Under its belly our quadcopter has two short legs that lie in recesses in flight and swing down for landing. You have the left one; 100,000 a year. Sizes are from the axis of the cross shaft, and x from the aircraft's centre plane.

The shaft is a 2 mm D section, its flat 0.7 from the axis, and ends at x = -22. The recess has its inner wall at x = -17.6, which its draft brings to -17.76 at the shaft, and a roof 4.6 above the axis, which from 3 aft slopes down to 2 below the axis at 24.9 aft. It reaches 5.1 ahead and 25.9 aft; keep inside x = -24 so that the belly's side stays smooth. Stowed, the leg points aft and 16 degrees down.

The shaft turns it 90 degrees, and its foot must then reach at least 22 mm below the axis. The recess's front edge, about 5 ahead and 4 below, stops the swing, so that the weight rests there and not on the gears. At worst the leg carries 2.9 N alone, and the drive slips at 90 N mm. It lands on grass and gravel.

A leg that points 16 degrees down when stowed ends 16 degrees past vertical after its 90-degree swing. The weight then pushes it onto the recess's edge, as wanted. With 23.5 mm from shaft to tip centre and a tip radius of 1.8, the foot reaches 23.5 × cos 16° + 1.8 = 24.4 mm down. Stowed, it just fits the recess.

I mould it in glass-filled nylon, which is stiff, light and tough enough for gravel. The side view is a plain taper from a 4.1 mm hub radius to the tip, which puts the depth where the bending is. Across, it is 4.3 mm thick at the hub and thins toward the tip.

A pocket 1.9 mm deep in the inner face takes out weight and makes the section more even, though not fully: the side walls are 1.2 thick, the pocket's floor 2.4 near the hub and 1.3 near the tip, and about 3 stays round the shaft's hole, where the nylon may sink. The sole steps back beside the hub on that side, by 1.1; this opens the pocket's wall along the sole for about 3 mm and leaves it 0.8 high there. A 5 mm boss reaches to within 0.19 of the recess wall and sets the leg's place along the shaft. The D-shaped hole has 0.12 mm of play, and glue fills it. Two mould halves are enough.

CAD program (FreeCAD, mm):

```python
"""Left leg."""

import math
import FreeCAD as App
import Part
from FreeCAD import Vector

DRAFT = 1.0
PLAY = 0.12
LEG_WELL_X = 17.6
LEG_HUB_R = 4.1
LEG_TIP_R = 1.8
LEG_LENGTH = 23.5
LEG_STOWED = -16
LEG_INNER, LEG_OUTER, LEG_STEP = 19.2, 23.5, (7, 1.1)  # the sole steps back beside the hub: how far aft, and by how much
LEG_SHAFT_D, LEG_SHAFT_FLAT, LEG_SHAFT_HALF = 2, 0.7, 22
XY = App.Placement()
SIDE = App.Placement(Vector(0, 0, 0), App.Rotation(Vector(1, 1, 1), 120))  # sketches in (y, z), along x


def tan(degrees):
    return math.tan(math.radians(degrees))


def polar(radius, degrees):
    return radius * math.cos(math.radians(degrees)), radius * math.sin(math.radians(degrees))


def turns(corners):
    """Each corner with the directions of the edges into and out of it."""
    points = [Vector(u, v, 0) for u, v, _ in corners]
    return [(p, (p - points[k - 1]).normalize(), (points[(k + 1) % len(points)] - p).normalize(), corners[k][2]) for k, p in enumerate(points)]


def inset(corners, by):
    """An anticlockwise outline moved inward."""
    out = []
    for p, a, b, r in turns(corners):
        p = p + Vector(-a.y - b.y, a.x + b.x, 0) * (by / (1 + a.dot(b)))
        out.append((p.x, p.y, r and max(r - math.copysign(1, a.cross(b).z) * by, 0.25)))
    return out


def outline(corners, height=0.0):
    """Lines and arcs round the corners; radii too large for their edge shrink to fit."""
    legs = turns(corners)
    angles = [a.getAngle(b) for _, a, b, _ in legs]
    wanted = [leg[3] * math.tan(angle / 2) for leg, angle in zip(legs, angles)]
    fits = [min(1, 0.94 * (legs[k][0] - legs[k - 1][0]).Length / max(wanted[k] + wanted[k - 1], 1e-9)) for k in range(len(legs))]
    arcs = []
    for k, (p, a, b, _) in enumerate(legs):
        run = wanted[k] * min(fits[k], fits[(k + 1) % len(legs)])
        p = p + Vector(0, 0, height)
        middle = p + (b - a).normalize() * (run * math.tan(angles[k] / 4))
        arcs.append((p - a * run, middle, p + b * run, run))
    edges = []
    for k, (start, middle, end, run) in enumerate(arcs):
        edges.append(Part.LineSegment(arcs[k - 1][2], start).toShape())
        if run:
            edges.append(Part.Arc(start, middle, end).toShape())
    return Part.Wire(edges)


def drafted(corners, start, end, draft=DRAFT, plane=XY):
    """A prism that narrows from start to end; a negative draft widens it."""
    narrowed = inset(corners, abs(end - start) * tan(draft))
    solid = Part.makeLoft([outline(corners, start), outline(narrowed, end)], True, True)
    return solid.transformed(plane.toMatrix())


def prism(corners, start, end, plane=XY):
    solid = Part.Face(outline(corners, start)).extrude(Vector(0, 0, end - start))
    return solid.transformed(plane.toMatrix())


def peg(start, end, d, draft=DRAFT):
    """A round boss along x, d across at start, that narrows toward end."""
    length = abs(end - start)
    return Part.makeCone(d / 2, d / 2 - length * tan(draft), length, Vector(start, 0, 0), Vector(end - start, 0, 0))


def flatted(start, end, play=0.0, d=LEG_SHAFT_D):
    """The section of the D shafts."""
    shaft = Part.makeCylinder((d + play) / 2, end - start, Vector(start, 0, 0), Vector(1, 0, 0))
    flat = LEG_SHAFT_FLAT * d / LEG_SHAFT_D + play / 2
    return shaft.common(Part.makeBox(end - start, 4, 2, Vector(start, -2, flat - 2)))


def leg_side(hub, tip, start=0.0, end=LEG_LENGTH):
    """The leg's outline round a hub and a tip circle, as corners in (y, z) about the shaft."""
    lean = math.degrees(math.asin((hub - tip) / (end - start)))

    def corner(at, r, degrees, spread):
        u, v = polar(at, LEG_STOWED)
        du, dv = polar(r / math.cos(math.radians(spread)), LEG_STOWED + degrees)
        return u + du, v + dv, r

    return [
        corner(end, tip, -45 + lean / 2, 45 - lean / 2),
        corner(end, tip, 45 - lean / 2, 45 - lean / 2),
        corner(start, hub, 135 - lean / 2, 45 + lean / 2),
        corner(start, hub, 225 + lean / 2, 45 + lean / 2),
    ]


def leg_step():
    return prism([(-6, -8, 0), (LEG_STEP[0] - 1.6, -8, 0), (LEG_STEP[0] + 0.6, -3.3, 0.8), (-6, -2.6, 0)], LEG_INNER - 1, LEG_INNER + LEG_STEP[1], SIDE)


def make_right_leg():
    leg = drafted(leg_side(LEG_HUB_R, LEG_TIP_R), LEG_INNER, LEG_OUTER + 1, DRAFT, SIDE)
    leg = leg.common(prism([(LEG_INNER - 1, -6, 0), (LEG_OUTER, -6, 0), (LEG_OUTER, 4, 20), (LEG_OUTER - 1.6, 26, 0), (LEG_INNER + 0.8, 26, 0), (LEG_INNER - 0.02, 9, 0)], -14, 8))
    leg = leg.cut(leg_step())
    leg = leg.fuse(peg(LEG_INNER + 0.5, LEG_WELL_X + 0.35, 5)).removeSplitter()
    leg = leg.cut(drafted(leg_side(2.3, 1, 6, 19), LEG_INNER - 1, LEG_INNER + 1.9, DRAFT, SIDE))
    leg = leg.cut(flatted(LEG_WELL_X, LEG_SHAFT_HALF + 0.2, PLAY))
    return leg.removeSplitter()


result = make_right_leg().mirror(Vector(0, 0, 0), Vector(1, 0, 0))
Part.show(result)
```
